- Hangs an air impact wrench of up to 1.4 kg from a balancer, and keeps its direction valve from lifting out.
- Datum: the flat seat on the tool's rear cover, and the tool's axis.
- Two M5 screws, ±16.5 mm across and 17.5 mm above the axis.
- Balancer hook: 4 mm wire. A ridge 34 mm wide stands in front of the seat plane, up to 28 mm above the axis; the hook must pass over it.
- Valve: upright, its axis 8 mm behind the seat. The hub on top is 8 mm across and ends 21.5 mm above the axis. Air at 6.3 bar lifts the 10 mm valve, which must still turn freely by thumb.
- The valve's stop lugs swing up to the seat plane, within 7 mm either side of centre and up to 20.7 mm above the axis.
- Workshop air, oil, knocks; 2,000 a year.

Both jobs fit in one piece of 1.2 mm S355 sheet, cut flat, bent and blackened, with no tool beyond the bending.

Two feet under the screws rise to an eye with a 5.5 mm hole, centred about 32 mm above the axis. The lower edge of the hole is then just over the 28 mm ridge. The eye leans back 10 degrees.

Between the feet the sheet is cut away 17 mm wide, up to 21.7 mm, so the lugs pass freely. From the arch above, a tongue 9 mm wide bends back over the hub and reaches 2 mm past its centre. It stands 0.2 mm above the hub, set with a feeler before the screws are tightened, so the valve turns without rubbing when there is no air.

The air lifts with 0.63 × 78.5 = 50 N. At 7.4 mm from the sheet that bends the tongue to 370 / 2.16 = 170 MPa, about half the steel's yield.

The part in OpenSCAD (millimetres):

```openscad
// Hanger. Z runs rearward along the tool's axis from the seat at Z = 0. Y is up, so the heights named _Z are measured along Y.

$fn = 96;

SCREW_Y = 16.5;
SCREW_Z = 17.5;
SCREWS = [for (side = [1, -1]) [side * SCREW_Y, SCREW_Z]];
CLEAR_D = 5.5;
DECK = 14.5;
HEAD_T = 6.2;
HUB_H = 7;
EAR_WAY_W = 17;
EAR_WAY_Z = DECK + HEAD_T + 1;
HANGER_T = 1.2;
HANGER_BEND_R = 1.8;
EYE_Z = 31.8;
EYE_R = 5.5;
EYE_D = 5.5;
FOOT_R = 5;
TONGUE_W = 9;
TONGUE_L = 10;
ARCH_Z = 25.4;
LEAN_Z = 26.2;
LEAN = 10;
TONGUE_Z = DECK + HUB_H + 0.2;  // set with a feeler before the screws are tightened

width = 2 * FOOT_R - 1;
length = norm([SCREW_Y, EYE_Z - SCREW_Z]) + width;
slope = atan2(EYE_Z - SCREW_Z, SCREW_Y);

knuckle = [0, LEAN_Z, HANGER_T + HANGER_BEND_R];
allowance = LEAN * PI / 180 * (HANGER_BEND_R + 0.43 * HANGER_T);
// half the width across the arms where the bend starts
bend_x = (width / 2 + (EYE_Z - LEAN_Z - allowance) * cos(slope)) / sin(slope);

eps = 0.01;

module arm(side) {
    translate([side * SCREW_Y / 2, (SCREW_Z + EYE_Z) / 2])
        rotate(-side * slope)
            hull()
                for (end = [1, -1])
                    translate([end * (length - width) / 2, 0])
                        circle(d = width);
}

module window(width, top) {
    translate([-width / 2, top - 12])
        offset(r = 1) offset(delta = -1)
            square([width, 12]);
}

// The hanger's flat part: two feet, an arch over the reversing valve, and the eye.
module hanger_plate() {
    difference() {
        // the corners where the arms run into the feet and the eye
        offset(r = -2) offset(delta = 2) {
            for (p = SCREWS) translate(p) circle(FOOT_R);
            translate([0, EYE_Z]) circle(EYE_R);
            polygon([[EYE_R, ARCH_Z - 1], [0, EYE_Z], [-EYE_R, ARCH_Z - 1]]);
            for (side = [1, -1]) arm(side);
        }
        window(TONGUE_W + 3, ARCH_Z);
        window(EAR_WAY_W, EAR_WAY_Z);
        for (p = SCREWS) translate(p) circle(d = CLEAR_D);
        translate([0, EYE_Z]) circle(d = EYE_D);
    }
}

module below(top) {
    translate([-50, top - 100]) square(100);
}

module eye() {
    linear_extrude(HANGER_T)
        difference() {
            translate([0, -allowance]) hanger_plate();
            below(LEAN_Z - eps);
        }
}

module bend() {
    translate(knuckle)
        rotate([0, 90, 0])
            rotate_extrude(angle = LEAN)
                translate([HANGER_BEND_R, -bend_x])
                    square([HANGER_T, 2 * bend_x]);
}

module tongue() {
    r = HANGER_BEND_R;
    centre = [TONGUE_Z + HANGER_T + r, HANGER_T + r];
    translate([-TONGUE_W / 2, 0, 0])
        rotate([90, 0, 90])
            linear_extrude(TONGUE_W)
                polygon(concat(
                    [[TONGUE_Z, TONGUE_L]],
                    [for (a = [180:3.75:270]) centre + (r + HANGER_T) * [cos(a), sin(a)]],
                    [[ARCH_Z + eps, 0], [ARCH_Z + eps, HANGER_T]],
                    [for (a = [270:-3.75:180]) centre + r * [cos(a), sin(a)]],
                    [[TONGUE_Z + HANGER_T, TONGUE_L]]
                ));
}

module hanger() {
    union() {
        linear_extrude(HANGER_T)
            intersection() {
                hanger_plate();
                below(LEAN_Z + eps);
            }
        bend();
        translate(knuckle) rotate([LEAN, 0, 0]) translate(-knuckle) eye();
        tongue();
    }
}

hanger();
```
